Low in a microscope's stand, a 24 x 22 mm mirror tilted 22.5° from horizontal turns light that comes straight down up toward the user at 45°, and it needs a bracket above it to hang from; 3,000 a year. From the centre of the mirror's face, the only support is an upright metal face 24 mm to the user's left, parallel to the plane of the light, which extends from 4 to 32 mm toward the user and from 12 to 84 mm up. The mirror's plate, its top 2 mm below the mirror's face, hangs on three M3 aiming screws turned from below, at 18 mm up the slope on the centre line and at 3 mm down the slope, 14.5 mm to either side; round each screw a spring 4.5 mm across and 5 mm long pushes the plate away with 8 N.

The supporting face is parallel to the plane of the light, so a plain right-angled bracket can be turned by 22.5° on it, and nothing has to be machined at an angle. It is a 29 mm length sawn from 50 x 50 x 5 mm aluminium angle, then milled, drilled and anodised black.

One leg lies 3 mm above the mirror's face, which gives the springs their 5 mm. Its three M3 threads take the aiming screws. The springs' 24 N runs back through those screws and doesn't load the upright leg.

The light passes through a notch 22 mm wide, the same as the mirror. It is open at the lower end, toward which the reflected light leans. Up the slope it stops at 14 mm and leaves an 8 mm strip for the third screw.

The upright leg has two 4.3 mm holes for M4 screws, 22 and 46 mm from the mirror's face along the leg. Tilted, both land on the supporting face.

The part in CadQuery (millimetres):

```python
"""Mirror bracket. The origin is the centre of the mirror's face; the axes are tilted with the mirror: x runs up its slope, y to the user's left, z square to its face."""

import cadquery as cq

MIRROR_SIZE = (24, 22, 2)
MIRROR_SCREWS = [(-3, -14.5), (-3, 14.5), (18, 0)]  # they aim the mirror, from below, before the stand is closed
MIRROR_SPRING = dict(wire=0.5, outer=4.5, active_coils=3, free_length=7.5, fitted_length=5)  # 8 N each
BRACKET_LEG, BRACKET_T, BRACKET_X, BRACKET_SCREWS = 50, 5, (-7, 22), (22, 46)
BRACKET_Z, BRACKET_NOTCH = MIRROR_SPRING["fitted_length"] - MIRROR_SIZE[2], (28, 22, 4)
GUIDE_FACE = 24

foot = cq.Workplane("XY", origin=(0, 0, BRACKET_Z))
upright = cq.Workplane("XZ", origin=(0, GUIDE_FACE, 0))

foot_holes = foot.pushPoints(MIRROR_SCREWS).circle(3 / 2).extrude(BRACKET_T)
upright_holes = upright.pushPoints([(0, z) for z in BRACKET_SCREWS]).circle(4.3 / 2).extrude(BRACKET_T)

# the light passes here
notch = foot.rect(*BRACKET_NOTCH[:2]).extrude(BRACKET_T).edges("|Z").fillet(BRACKET_NOTCH[2])

bracket = (
    cq.Workplane("YZ", origin=(BRACKET_X[0], 0, 0))
    .moveTo(GUIDE_FACE, BRACKET_Z)
    .hLine(-BRACKET_LEG)
    .vLine(BRACKET_T)
    .hLine(BRACKET_LEG - BRACKET_T)
    .vLine(BRACKET_LEG - BRACKET_T)
    .hLine(BRACKET_T)
    .close()
    .extrude(BRACKET_X[1] - BRACKET_X[0])
    .cut(notch)
    .cut(foot_holes)
    .cut(upright_holes)
)

result = bracket
```
